When the step at the back of a sweeper is folded up, a magnet holds it and a sensor reports it. This part carries both, and hangs from the underside of a steel deck. There is one on each machine, so 200 a year.

The magnet is a pot of 25 mm diameter and 7 mm height with an M5 stud 7 mm long, and its centre is 56 mm below the deck. Its face touches the folded step. The sensor is an M12 barrel with a thin nut on each side, 87 mm below the deck and straight under the magnet. The magnet lets go at 40 N, but a careless user may slam the step against it with 200 N. Rain and wash water reach it.

A flat strip of S235 does this without a bend: 24 mm wide, 100 mm long and 5 mm thick, welded to the deck by its upper end and coated with the frame.

The slam sets the thickness. 200 N at 56 mm gives 11.2 N m at the weld, where the strip has a section modulus of 100 mm³, so it sees 112 MPa. In 3 mm it would be 311 MPa, and the strip would stay bent. The 5 mm also gives the stud about six turns of thread, so the magnet needs no nut.

The sensor gets a 12.4 mm hole, and its two nuts set its distance from the step. The width of 24 mm holds the nuts, which measure just under 20 mm across their corners. The strip ends 13 mm below the sensor's centre.

The model, in CadQuery:

```python
"""Magnet tab. y is the height above the ground, with the deck's underside at 565; x = 0 is the strip's middle."""

import cadquery as cq

UPPER_DECK_Z = 565
MAGNET_AT = (-317, 509)
PLATFORM_SWITCH_Z = 478

TAB_W = 24
TAB_T = 5
SWITCH_HOLE = 12.4

bottom = PLATFORM_SWITCH_Z - 13
height = UPPER_DECK_Z - bottom

result = (
    cq.Workplane("XY")
    .center(0, bottom + height / 2)
    .rect(TAB_W, height)
    .extrude(TAB_T)
    .edges("|Z")
    .fillet(2)
    .cut(cq.Workplane("XY").center(0, MAGNET_AT[1]).circle(5 / 2).extrude(TAB_T))
    .cut(cq.Workplane("XY").center(0, PLATFORM_SWITCH_Z).circle(SWITCH_HOLE / 2).extrude(TAB_T))
)
```
